Four posts carry the upper structure of an indoor delivery robot on its base plate. This is the post; 12,000 are needed a year.
- Datum: the centre of the post's foot, on the base plate. The deck's underside is 166.6 mm above it.
- Both plates have a 5.5 mm hole on the post's axis. The base plate is 6.35 mm thick and the deck 3.04 mm; both are fixed with M5 x 16 screws.
- Two of the four also hold the top of a damper, on a level M5 screw that crosses the post's axis 128.7 mm up.
- The damper pulls or pushes with up to 800 N, 29° from the vertical, in a plane 19.9 mm to the side of the axis. Its eye is 10 mm wide, which leaves 14.8 mm from the axis to the eye.
- Dry indoor use.

The post is a spacer with a thread at each end and, for half of them, a cross hole and a pin against turning. Stock 20 x 20 aluminium profile with 6 mm slots would suit all of that but the damper's twist, worked out below. So the post is solid 20 x 20 bar of 6063-T6, sawn, drilled 4.2 mm wide and 20 mm deep at both ends, and tapped M5. The solid bar adds about 95 g a post. Its half-width of 10 mm stays clear of the damper's eye.

The threads are 16 mm deep. The screws reach 9.7 mm in at the foot and 13 mm at the top, so neither bottoms.

The 5.5 mm cross hole runs through the middle of two opposite faces. At 800 N the damper bends the post with about 11 N m in each direction. On a section modulus of roughly 970 mm³, in the weaker direction at the hole, that makes at most 23 N/mm², low for 6063-T6.

The damper also twists the post about its axis with 800 N x sin 29° x 19.9 mm = 7.7 N m, and one central screw at each end resists only by friction: at 5 kN a screw, friction 0.15 and a mean radius of 5 mm, about 7.5 N m for both ends together, with no margin. So the foot has a 4.1 mm hole 7 mm deep, 6 mm from the axis both ways, for a 4 x 12 mm dowel pin pressed into the base plate under each damper post, flush with the plate's underside. The pin takes 0.9 kN, which is about 40 N/mm² on the bar; in the profile it would bear on a single corner, which hangs on a 1.7 mm web. Even with slack screws the post turns by no more than 2°, until the foot's screw meets the side of its hole.

The base plate's designer is asked for a 4 mm H7 hole for each of the two pins: from the post's axis 6 mm toward the damper and 6 mm to the left of that way, seen from above. The holes must not be mirrored, or one post's cross hole would point past its damper.

All four get the cross hole and the pin's hole. One part number costs less than keeping two nearly equal posts apart.

CAD program (CadQuery, mm):

```python
"""Base post. All four are alike; the leading pair carries the dampers in the cross hole, and a pin in the foot keeps it from turning."""

import cadquery as cq

PLATE_T = 6.35
SHEET_T = 3.04
CLEAR = {3: 3.4, 4: 4.5, 5: 5.5, 6: 6.6, 10: 10.5}
WALL = 3
BAND_Z = 266
BASE_Z = 87
BASE_TOP = BASE_Z + PLATE_T
DECK_TOP = BAND_Z - WALL
DECK_Z = DECK_TOP - SHEET_T
POST = 20
DAMPER_TOP_Z = 222


POST_BORE, POST_DRILL, POST_THREAD = 4.2, 20, 16
PIN_HOLE, PIN_DEEP, PIN_AT = 4.1, 7, (6, 6)  # for a 4 x 12 dowel pin in the base plate; the damper hangs on the +x side


def post(length):
    """Solid bar, drilled and tapped M5 at both ends."""
    bar = cq.Workplane("XY").rect(POST, POST).extrude(length)
    for end in ("<Z", ">Z"):
        bar = bar.faces(end).workplane(origin=(0, 0, 0)).hole(POST_BORE, POST_DRILL)
        bar = bar.faces(end).workplane(origin=(0, 0, 0)).hole(5, POST_THREAD)
    return bar


cross_hole = (
    cq.Workplane("YZ", origin=(0, 0, DAMPER_TOP_Z - BASE_TOP))
    .circle(CLEAR[5] / 2)
    .extrude(POST, both=True)
)
pin_hole = cq.Workplane("XY").center(*PIN_AT).circle(PIN_HOLE / 2).extrude(PIN_DEEP)

result = post(DECK_Z - BASE_TOP).cut(cross_hole).cut(pin_hole)
```
